Six of these hold down the lid of a pressure canner; 120,000 are needed a year. Heights are from the pivot's axis, with the bolt upright.

- Pivots on a 5 mm pin across a fork 13 mm wide. The pot's rim is 9 mm from the pivot on the inner side.
- Swings outward through 180° and hangs by its own weight.
- Passes through a lid slot 9.5 mm wide, between +17.5 and +26.5 mm.
- Takes a nut with an M8 × 1.25 thread that starts at +28.5 mm when tight; its blind hole ends at +46.5 mm. The nut is backed off two turns before the bolt swings.
- Pull: 2.8 kN at proof pressure.
- Steam, washing water and grease.

The quantity suits cold heading, so the bolt is a plain round shape without undercuts, in C10C steel. The thread is rolled, the eye cross drilled, and the whole bolt nickel plated.

The eye is a 10 mm cylinder with a 5.4 mm hole. It leaves 1.5 mm a side in the fork. Beside the hole 27.3 mm² remains, so 2.8 kN gives 103 MPa; the thread, with 36.6 mm², sees 77 MPa. An eye no thicker than the 8 mm shank would keep only 10.6 mm² and see about 264 MPa.

The eye ends 7 mm below the pivot and has a rounded edge, so it turns clear of the rim. Above, a short cone leads to the shank well below the lid. The tip is at 40 mm, which gives nearly 11 mm of full thread in the tightened nut and stays clear of the end of its hole. The thread runs 24 mm down from the tip.

The part in FreeCAD (millimetres):

```python
"""Swing bolt. Its origin is on the pivot."""

import FreeCAD as App
import Part
from FreeCAD import Vector

BOLT_D = 8
BOLT_TIP = 40
EYE_D, EYE_BELOW, EYE_ABOVE, EYE_CONE, EYE_HOLE = 10, 7, 10, 2.5, 5.4


def edges_at(shape, z):
    return [e for e in shape.Edges if all(abs(v.Z - z) < 1e-5 for v in e.Vertexes)]


eye = Part.makeCylinder(EYE_D / 2, EYE_BELOW + EYE_ABOVE, Vector(0, 0, -EYE_BELOW))
cone = Part.makeCone(EYE_D / 2, BOLT_D / 2, EYE_CONE, Vector(0, 0, EYE_ABOVE))
shank = Part.makeCylinder(
    BOLT_D / 2, BOLT_TIP - EYE_ABOVE - EYE_CONE, Vector(0, 0, EYE_ABOVE + EYE_CONE)
)
bolt = eye.multiFuse([cone, shank]).removeSplitter()
bolt = bolt.makeFillet(1, edges_at(bolt, -EYE_BELOW))
bolt = bolt.makeChamfer(0.8, edges_at(bolt, BOLT_TIP))

eye_hole = Part.makeCylinder(
    EYE_HOLE / 2, EYE_D + 2, Vector(0, -EYE_D / 2 - 1, 0), Vector(0, 1, 0)
)

result = bolt.cut(eye_hole)
Part.show(result)
```
